The part joins a wheel to its axle on a patrol robot, and dealers take the wheel off with hand tools.

- Datum: the axle's shoulder. The seat is 20 mm in diameter as far as 33.5 mm, and a shaft nut bears 36 mm from the shoulder.
- A 6 × 6 × 28 mm key with round ends lies from 3 to 31 mm. Its top is 12.5 mm from the axis.
- The wheel's mounting face is at 30 mm. Its web is 6 mm thick, with a 40.2 mm centre hole and four 8.5 mm holes on an 80 mm circle, for M8 × 16 bolts.
- The fixed bearing housing ends 3 mm behind the shoulder.
- Nuts on the wheel's inner side leave a space 99 mm across round the part.
- Torque: 69 N·m peak, in both directions. Kerb blow: 2.8 kN in the wheel's plane, 33 mm from the shoulder.
- Water and road salt.
- 600 a year.

Everything here is round except the keyway, so the hub is turned from C45, broached and tapped, then zinc plated.

The full 36 mm between shoulder and nut is used: the nut clamps the hub, and the key is covered over its whole length. At 69 N·m the key's flank carries 69,000 / 11.25 = 6.1 kN on 22 × 2.5 mm, or 112 MPa. C45 takes that in both directions.

A 39.9 mm spigot, 6 mm long, centres the wheel, so the bolts only clamp. They run into a flange 96 mm across and 12 mm thick, where a 16 mm bolt finds 10 mm of thread after the web. Behind the flange the body narrows to 40 mm, which saves weight and keeps the flange 21 mm away from the bearing housing.

The kerb blow acts 3 mm inside the hub's outer end and 0.5 mm inside the seat's, so the seat carries it directly.

The model, in CadQuery:

```python
"""Hub, about the z axis: the axle's shoulder is at z = 79, and the wheel lies toward +z."""

import cadquery as cq

HUB_KEY = (6, 28, 96, 6.5)
HUB = ((10.5, 79), (19.5, 79), (20, 79.5), (20, 97), (47.5, 97), (48, 97.5), (48, 108.5), (47.5, 109), (19.95, 109), (19.95, 114.5),
       (19.45, 115), (10, 115), (10, 79.5))
WHEEL_BOLTS = (40, 45, 360, 4)


def turned(points):
    """A half section of (r, z) points, revolved about z."""
    return cq.Workplane("XZ").polyline(points).close().revolve(360, (0, 0), (0, 1))


def keyway(key, z0, z1):
    return cq.Workplane("XY", origin=(0, 0, z0)).box(key[3] + key[0] + 0.3, key[0], z1 - z0, centered=(False, True, False))


wheel_holes = cq.Workplane("XY", origin=(0, 0, 90)).polarArray(*WHEEL_BOLTS).circle(8 / 2).extrude(110 - 90)

hub = turned(HUB).cut(keyway(HUB_KEY, 70, 120)).cut(wheel_holes)

result = hub
```
